- In a robot's tilting wrist, takes drive from a spur gear to a mitre gear that turns the tool.
- Datum: the crossing point of the two mitre gears' axes; distances run outwards.
- Mitre gear, bore 15 mm, 5 mm key: 13 to 30 mm. The crossing shaft, 15 mm thick, ends 10.4 mm from the datum.
- Bearing 6004 (20 × 42 × 12) at 30 to 42 mm, free to move endways in its housing.
- Bearing 6204 (20 × 47 × 14) at 70 to 84 mm, its outer ring clamped between two castings.
- Spur gear, bore 20 mm, 6 mm key: 84 to 105 mm. A cover's inner face lies at 111 mm.
- Peak 9 N m, reversing, up to 3,600 rpm, in grease.
- One per robot: 300 a year.

Everything on this shaft is stacked close, so I let the neighbours' faces do the locating. A 25 mm collar from 42 to 70 mm separates the two bearings' inner rings. The spur gear sits directly against the 6204's ring and is held by a circlip at 105 mm. Only the 6204 is clamped endways, so the shaft takes its position from there and can lengthen with heat towards the 6004.

At the inner end the shaft steps down to 15 mm for the mitre gear, whose back rests on the step at 30 mm, with a circlip in front. It ends 10.4 mm from the datum, so the two shafts' corners clear each other. The outer end stops at 108 mm, 3 mm inside the cover.

At 9 N m the mitre teeth push with 9 / 0.017 = 530 N, close to the bearing, so C45 is ample. The shaft is turned from 25 mm bright bar, has two milled keyseats, and is ground on its seats.

CAD program (CadQuery, mm):

```python
"""Lower cross shaft."""

import cadquery as cq

FRONT = (1, 0, 0)
UP = (0, 0, 1)
LEAD = 0.5
JOURNAL = 0.01
SHAFT_D = 20
MITRE_BORE = 15
JOURNAL_D = SHAFT_D + JOURNAL
MITRE_BACK, MITRE_NOSE = 30, 13  # from the apex
SIDE_GEAR_Y = 84
SIDE_HUB = 7
SIDE_FACE = 14
B6004_WIDE = 12
B6204_WIDE = 14
CIRCLIP = {15: (14.3, 1.1), 20: (19, 1.3)}  # DIN 471: groove, groove's width
KEYS = {15: (5, 3), 20: (6, 3.5)}  # DIN 6885 by shaft: width, depth in the shaft


def step(d, z0, z1):
    """A turned step of the shaft along z."""
    return cq.Workplane("XY", origin=(0, 0, z0)).circle(d / 2).extrude(z1 - z0)


def keyseat(shaft, z, long):
    """DIN 6885 A, on the +x side of a shaft along z."""
    wide, deep = KEYS[shaft]
    floor = cq.Plane(origin=(shaft / 2 - deep, 0, z), xDir=UP, normal=FRONT)
    return cq.Workplane(floor).slot2D(long, wide).extrude(deep + 1)


def clip_groove(shaft, z, way=1):
    """The groove for a circlip that bears at z and lies on that side of it."""
    d, wide = CIRCLIP[shaft]
    return cq.Workplane("XY", origin=(0, 0, z)).circle(d).circle(d / 2).extrude(way * wide)


COLLAR_D = 25  # bright bar
MITRE_END = MITRE_NOSE - 2.6
MITRE_KEY, SIDE_KEY = (MITRE_NOSE + MITRE_BACK) / 2, SIDE_GEAR_Y + (SIDE_HUB + SIDE_FACE) / 2
SIDE_GEAR_END = SIDE_GEAR_Y + SIDE_HUB + SIDE_FACE

# each edge that stands out has a lead-in
mitre_seat = step(MITRE_BORE, MITRE_END, MITRE_BACK).faces("<Z").edges().chamfer(LEAD)
journal = step(JOURNAL_D, MITRE_BACK, MITRE_BACK + B6004_WIDE).faces("<Z").edges().chamfer(LEAD)
collar = step(COLLAR_D, MITRE_BACK + B6004_WIDE, SIDE_GEAR_Y - B6204_WIDE).faces("|Z").edges().chamfer(LEAD)
side_seat = step(JOURNAL_D, SIDE_GEAR_Y - B6204_WIDE, SIDE_GEAR_END + 3).faces(">Z").edges().chamfer(LEAD)

result = (
    mitre_seat.union(journal)
    .union(collar)
    .union(side_seat)
    .cut(clip_groove(MITRE_BORE, MITRE_NOSE, -1))
    .cut(clip_groove(SHAFT_D, SIDE_GEAR_END))
    .cut(keyseat(MITRE_BORE, MITRE_KEY, 12))
    .cut(keyseat(SHAFT_D, SIDE_KEY, 14))
)
```
